A pivot unit on a welding fixture has a roller track inside its steel head. A slot in the head's flank opens into that track, and a cover must close it.

Positions run forward from the cylinder's front face and up or down from its axis.
- The slot runs from 27.5 to 298 mm and is 24 mm high, centred on the axis.
- The flank is free from 25 to 334 mm, and 50 mm above and below the axis, but the head's upper front corner is rounded to 60 mm. Its wall is 10 mm thick, and a recess up to 5 mm deep may be milled into it to suit the cover.
- A swinging arm passes 3 mm off the flank, so nothing may stand proud.
- Weld spatter and knocks from tools must not get through.
- Fitters take the cover off to reach a pin in the slot.
- 300 a year.

The arm leaves only 3 mm, so I let the cover in flush: 4 mm plate in a 4 mm recess, which leaves 6 mm of wall. Mild steel S235, blackened, stands spatter and knocks, and laser cutting suits a flat outline at this number.

Along the front the plate reaches 16 mm above and below the axis, which covers the slot by 4 mm on each side. Further back it is wider, with 43 and 45 mm where the two pairs of screws sit, so that each has 7 mm from its centre to the edge. A fifth screw holds the front end on the axis. All are M4 countersunk, in 4.5 mm holes, which are larger than the plate is thick and so cut cleanly.

The corners at the steps have a 5 mm radius, so that an ordinary end mill can cut the matching recess.

The model, in CadQuery:

```python
"""Far guard."""

import cadquery as cq

CLEAR = {3: 3.4, 4: 4.5, 6: 6.6, 8: 9, 10: 11, 12: 13}
flange_t = 25
nose_x = 334
rim = 1.5
guard_t = 4
guard_r = 5
guard_steps = [(82, 43), (168, 30), (182, 45), (nose_x - rim, 16)]  # to x, half height
guard_screws = [(75, 36), (75, -36), (175, 38), (175, -38), (324, 0)]

xs = [flange_t + rim, *[x for x, _ in guard_steps]]
top = [(x, y) for x0, x1, (_, y) in zip(xs, xs[1:], guard_steps) for x in (x0, x1)]

result = (
    cq.Workplane("XY")
    .polyline([(x, -y) for x, y in top] + top[::-1])
    .close()
    .extrude(guard_t)
    .edges("|Z")
    .filter(lambda e: xs[1] - 1 < e.Center().x < xs[-2] + 1)
    .fillet(guard_r)
    .faces(">Z")
    .workplane(origin=(0, 0, guard_t))
    .pushPoints(guard_screws)
    .cskHole(CLEAR[4], 2 * 4.5, 90)
)
```
